- Rear stop of a removable rack that holds seven microplates one above another; it also ties the rack's two end plates together.
- Datum: rack's bottom, on its centreline, at the plane where the plates stop.
- End plates: 8 mm thick, at heights 0 to 8 and 536 to 544 mm, with rear faces in that plane. M3 threads at ±7 mm, heights 4 and 540.
- At every level a fork with a 34 mm gap straddles this part and reaches 12 mm behind the plane.
- Behind, 60 mm are free.
- A careless push of 10 N at mid-height must bow it less than 1 mm.
- Autoclave at 121 °C, dry heat at 160 °C.
- 900 a year.

The fork limits the width: 30 mm leaves 2 mm on each side. Heat and steam call for stainless steel, here 304, 1 mm thick, laser cut, bent and polished.

A flat strip that wide would be useless over the 528 mm between the end plates, as its second moment of area is only 2.5 mm⁴. Two 9 mm flanges raise it to about 300 mm⁴. The 10 N push then bows it 10 x 528³ / (48 x 193,000 x 300) = 0.53 mm.

The flanges point away from the plates, so the stop face stays flat from end to end. Two 3.4 mm holes at each end take the M3 screws. Four 5 mm holes lie along the centreline.

The model, in CadQuery:

```python
"""Stacker back."""

import cadquery as cq

CLEAR = {2: 2.4, 2.5: 2.9, 3: 3.4, 4: 4.5, 5: 5.5, 6: 6.6}


def pair(x, *ys):
    return [(side * x, y) for side in (-1, 1) for y in ys]


STACKER_H = 544
END_T = 8
WALL = 1
WALL_FLANGE = 9
BACK_W = 30
BACK_SCREWS = pair(7, END_T / 2, STACKER_H - END_T / 2)


def block(x0, x1, width, radius):
    """Full-height block between two x positions, with its upright edges at x1 rounded."""
    return (
        cq.Workplane("XY")
        .center((x0 + x1) / 2, 0)
        .rect(x1 - x0, width)
        .extrude(STACKER_H)
        .edges("|Z and >X")
        .fillet(radius)
    )


back = block(-WALL_FLANGE, 0, BACK_W, 2 * WALL).cut(
    block(-WALL_FLANGE, -WALL, BACK_W - 2 * WALL, WALL)
)
back = (
    back.copyWorkplane(cq.Workplane("YZ"))
    .pushPoints(BACK_SCREWS)
    .hole(CLEAR[3], WALL)
)
back = (
    back.copyWorkplane(cq.Workplane("YZ"))
    .pushPoints([(0, STACKER_H / 2 + 148 * (k - 1.5)) for k in range(4)])
    .hole(5, WALL)
)

result = back
```
